Design the handle of a folding pliers multitool, two per tool, 200,000 a year. Datum: head pivot; x toward the tail, y toward the other handle when folded.

Between its walls it takes an 8 mm thick jaw at the head and, on a tail pivot at (90, 0.8), an 8 mm pack of short tools. Their latch rocks on a pin at (78.3, -5.55). Outside each wall a 2 mm thick tool turns on the head pivot between 0.5 mm washers and reaches 85 mm from it. It must open with the handles folded and lock at 180°, where its heel stands about 5.2 mm from the pivot.

Both barrels are 4.96 mm with flats 4.4 mm apart, and mustn't turn. The jaw offers a stop face at x = -1.3, from y = -8.9 upward. Two leaf springs are fixed inside at x = 26 and 35, y = -8. A clip's 2.4 mm tab needs a slot near x = 84 on one outer face.

The palm presses 300 N toward -y at x = 70. A tool's lock sees 4.2 N m. Folded, the handles meet near the tail, at y = 8.6; at the head pivot the middle between them is at y = 9.5. Wet use.

One sheet can do all of this. I use 1 mm 420 stainless, formed in a progressive die and hardened to 46 HRC so that the lock leaves spring.

The web and walls make a channel 8.2 mm wide inside. Each wall folds back on itself round a 1.5 mm inside radius and forms a 3 mm trough for the outer tool. The folds also give the palm two 5 mm rounds instead of sheet edges.

The web's end butts on the jaw's stop face: 300 x 70 / 8.5 = 2.5 kN. At the other end the web stops at x = 55, to let the latch through.

A leaf 3.6 mm wide and 29.8 mm long is cut in each wall and set outward, so that it springs behind the open tool's heel. A shut tool presses it to 0.28 mm proud at its tip. Made like that it would never lock, as the tool lies 0.5 mm off the wall: the die sets it 4.2° further out, so that its free tip stands 2.3 mm proud. The program draws it so, unloaded. It has a hole for a detent ball. At 4.2 N m it is not far from buckling, so the lock needs a test.

The outer covers are cut back between the pivots so that the thumb reaches the tools. Keyed holes in the walls hold both barrels.

The part in FreeCAD (millimetres):

```python
"""Handle."""

import FreeCAD as App
import Part
from FreeCAD import Vector
from math import atan2, degrees, radians, sin, tan

JAW_HALF = 4
SHEET, BEND_R, CHANNEL, TROUGH = 1, 1.5, 2 * JAW_HALF + 0.2, 3  # thicknesses
WALL_Z, COVER_Z = CHANNEL / 2 + SHEET, CHANNEL / 2 + SHEET + TROUGH
WEB_Y, WEB_START, WEB_END, BEND_END = -9, -1.3, 55, 58
WALL_Y, FOLD_Y, FOLD_START, FOLD_END = WEB_Y + SHEET + BEND_R, 5.7, -3.9, 89.5
TAIL, TAIL_END, LATCH_PIN, PAD_STOP = (90, 0.8), 96.5, (78.3, -5.55), -6.1
LATCH_RIVET = (3, 3.5, WALL_Z, 0.06)  # the pin's ends are spread 0.25 a side to hold in the thin walls
EAR_Y, EAR_R, WALL_EAR = 8.6, 4, 7.4  # folded, the handles meet with the ears of their covers
tail_corners = lambda ear: [(TAIL_END, -7, 5), (TAIL_END, -0.7, 0.5), (94.8, -0.7, 0.5), (94.8, 2.3, 0.5), (TAIL_END, 2.3, 0.5), (TAIL_END, ear, EAR_R),
                            (91, ear, 0.8), (91, FOLD_Y, 0.6), (FOLD_END, FOLD_Y)]
WALL_TAIL = [(BEND_END, WALL_Y), (BEND_END + 0.6, PAD_STOP, 1), (72.8, PAD_STOP, 1), (75.3, -8.6, 2), (79.3, -8.6, 2), (81.5, -7, 2), *tail_corners(WALL_EAR)]
WALL_HEAD = [(FOLD_START, FOLD_Y), (-6.3, FOLD_Y - 0.2, 2), (-6.3, WALL_Y + 0.3, 4.5), (WEB_START, WALL_Y)]
COVER = [(FOLD_START, FOLD_Y), (FOLD_START, 5.6), (4, 5.6, 20), (16.5, 2.2, 20), (41.5, 1.6, 5), (46.5, -6, 5), (71, -5.8, 1.5), (73.6, -2.2, 3),
         (82.8, -2.2, 4), (86.8, -7.5, 4), *tail_corners(EAR_Y)]
LEAF_TIP, LEAF_ROOT, LEAF_EDGES, SLOT = 5.2, 35, (-3.6, 0), 1.5
LEAF_SLOT = [(LEAF_ROOT, LEAF_EDGES[0], 0.7), (LEAF_TIP, LEAF_EDGES[0], 0.2), (LEAF_TIP, LEAF_EDGES[1], 0.2), (LEAF_ROOT, LEAF_EDGES[1], 0.7),
             (LEAF_ROOT, LEAF_EDGES[1] + SLOT, 0.7), (4, LEAF_EDGES[1] + SLOT, 0.7), (4, LEAF_EDGES[0] - SLOT, 0.7), (LEAF_ROOT, LEAF_EDGES[0] - SLOT, 0.7)]
LEAF_HINGE, LEAF_FREE = LEAF_ROOT - 1.5, 4.2  # unloaded, it stands so many degrees beyond where a shut tool presses it
BALL_D, BALL_PROUD, DETENT = 1.2, 0.25, (7.8, -1.8)
SPRING_T = 1.2
SPRING_RIVET = (1.6, 2.2, (SHEET + SPRING_T) / 2, 0.1)
HANDLE_SPRING_AT = 26
SPRING_AT = 35
PIVOT_HOLE = 5
KEY_FLATS = 4.45
WASHER_T = 0.5
LEAF_SET = degrees(atan2(WASHER_T - BALL_PROUD, LEAF_HINGE - DETENT[0]))
TAB_HALF, TAB_ROOT, TAB_END = 1.2, -4.5, -6.9  # the pocket clip's tab dips into a slot of the cover
CLIP_SLOT = [(TAIL[0] + x, TAIL[1] + side * (TAB_HALF + 0.15), 0.4) for x, side in ((TAB_ROOT, 1), (TAB_END - 0.1, 1), (TAB_END - 0.1, -1), (TAB_ROOT, -1))]

ALONG_X = App.Rotation(Vector(1, 1, 1), 120)  # turns x, y, z to y, z, x
UP = Vector(0, 0, SHEET)


def outline(corners, z=0):
    """A closed polyline of (x, y) or (x, y, fillet radius) corners."""
    points = [Vector(c[0], c[1], z) for c in corners]
    edges = []
    for i, corner in enumerate(corners):
        p, radius = points[i], corner[2] if len(corner) > 2 else 0
        start = end = p
        if radius:
            back = (points[i - 1] - p).normalize()
            ahead = (points[(i + 1) % len(points)] - p).normalize()
            half = back.getAngle(ahead) / 2
            start = p + back * (radius / tan(half))
            middle = p + (back + ahead).normalize() * (radius / sin(half) - radius)
            end = p + ahead * (radius / tan(half))
        if i:
            edges.append(Part.makeLine(last, start))
        else:
            first = start
        if radius:
            edges.append(Part.Arc(start, middle, end).toShape())
        last = end
    edges.append(Part.makeLine(last, first))
    return Part.Face(Part.Wire(edges))


def rivet_seat(shape, at, direction, rivet):
    hole = Part.makeCylinder(rivet[0] / 2, 2 * rivet[2] + 1, at, direction)
    sink = Part.makeCone(rivet[1] / 2, 0, rivet[1] / 2, at, direction)
    return shape.cut(hole.fuse(sink))


def keyed(d, flats):
    barrel = Part.makeCylinder(d / 2, SHEET, Vector(0, 0, CHANNEL / 2))
    return barrel.common(Part.makeBox(d + 1, flats, 4 * CHANNEL, Vector(-(d + 1) / 2, -flats / 2, -2 * CHANNEL)))


# web
web_section = [(WEB_Y, 0), (WEB_Y, WALL_Z, BEND_R + SHEET), (WALL_Y + 0.2, WALL_Z),
               (WALL_Y + 0.2, WALL_Z - SHEET), (WEB_Y + SHEET, WALL_Z - SHEET, BEND_R), (WEB_Y + SHEET, 0)]
handle = outline(web_section).extrude(Vector(0, 0, BEND_END - WEB_START))
handle.Placement = App.Placement(Vector(WEB_START, 0, 0), ALONG_X)

# the web ends at the latch, and its bends run out on a slope
bend_axis = Vector(WEB_END, WALL_Y, CHANNEL / 2 - BEND_R)
run_out, side = BEND_END - WEB_END, CHANNEL / 2
notch = Part.makeBox(run_out, side, side, bend_axis - Vector(0, side, side))
square = Part.makePolygon([Vector(0, 0, 0), Vector(-side, 0, 0), Vector(-side, -side, 0), Vector(0, -side, 0), Vector(0, 0, 0)])
sweep = Part.BRepOffsetAPI.MakePipeShell(Part.Wire([Part.makeLine(Vector(0, 0, 0), Vector(0, 0, run_out))]))
sweep.setAuxiliarySpine(Part.makeHelix(4 * run_out, run_out, 1, 0, True), True, 0)  # a left-handed quarter turn
sweep.add(square)
sweep.build()
sweep.makeSolid()
slope = sweep.shape()
slope.Placement = App.Placement(bend_axis, ALONG_X)
handle = handle.cut(notch).cut(slope)

# wall
wall = outline([*WALL_TAIL, *WALL_HEAD], CHANNEL / 2).extrude(UP)
wall = wall.cut(outline(LEAF_SLOT, CHANNEL / 2).extrude(UP))
key = keyed(PIVOT_HOLE, KEY_FLATS)
wall = wall.cut(key)
wall = wall.cut(key.rotated(Vector(0, 0, 0), Vector(0, 0, 1), 90).translated(Vector(*TAIL, 0)))  # the tail barrel's flats lie across the handle
wall = wall.cut(
    Part.makeBox(LEAF_HINGE - LEAF_TIP, LEAF_EDGES[1] - LEAF_EDGES[0], SHEET, Vector(LEAF_TIP, LEAF_EDGES[0], CHANNEL / 2))
)
handle = handle.fuse(wall)
handle = rivet_seat(handle, Vector(*LATCH_PIN, WALL_Z), Vector(0, 0, -1), LATCH_RIVET)

# lock leaf, laid out as a shut tool presses it, then swung out with its ball's hole to where it stands unloaded
lift = (LEAF_HINGE - LEAF_TIP) * tan(radians(LEAF_SET))
leaf_section = [(LEAF_HINGE, WALL_Z - SHEET), (LEAF_HINGE, WALL_Z), (LEAF_TIP, WALL_Z + lift), (LEAF_TIP, WALL_Z - SHEET + lift),
                (LEAF_HINGE, WALL_Z - SHEET)]
leaf = Part.Face(Part.makePolygon([Vector(x, LEAF_EDGES[0], z) for x, z in leaf_section]))
leaf = leaf.extrude(Vector(0, LEAF_EDGES[1] - LEAF_EDGES[0], 0))
detent = Part.makeCylinder(BALL_D / 2 - 0.025, 3 * SHEET, Vector(*DETENT, WALL_Z - 1.5 * SHEET))
leaf = leaf.cut(detent).rotated(Vector(LEAF_HINGE, 0, WALL_Z - SHEET), Vector(0, 1, 0), LEAF_FREE)
handle = handle.fuse(leaf)

# fold
inner, outer = TROUGH / 2, TROUGH / 2 + SHEET
fold = Part.Face(Part.Wire([
    Part.Arc(Vector(0, -outer, 0), Vector(outer, 0, 0), Vector(0, outer, 0)).toShape(),
    Part.makeLine(Vector(0, outer, 0), Vector(0, inner, 0)),
    Part.Arc(Vector(0, inner, 0), Vector(inner, 0, 0), Vector(0, -inner, 0)).toShape(),
    Part.makeLine(Vector(0, -inner, 0), Vector(0, -outer, 0)),
])).extrude(Vector(0, 0, FOLD_END - FOLD_START))
fold.Placement = App.Placement(Vector(FOLD_START, FOLD_Y, WALL_Z + TROUGH / 2), ALONG_X)
handle = handle.fuse(fold)

# cover
cover = outline(COVER, COVER_Z).extrude(UP)
cover = cover.cut(Part.makeCylinder(PIVOT_HOLE / 2, SHEET, Vector(*TAIL, COVER_Z)))
handle = handle.fuse(cover)

handle = handle.fuse(handle.mirror(Vector(0, 0, 0), Vector(0, 0, 1))).removeSplitter()
handle = handle.cut(outline(CLIP_SLOT, -COVER_Z).extrude(-UP))
for x in (HANDLE_SPRING_AT, SPRING_AT):
    handle = rivet_seat(handle, Vector(x, WEB_Y, 0), Vector(0, 1, 0), SPRING_RIVET)

result = handle
Part.show(result)
```
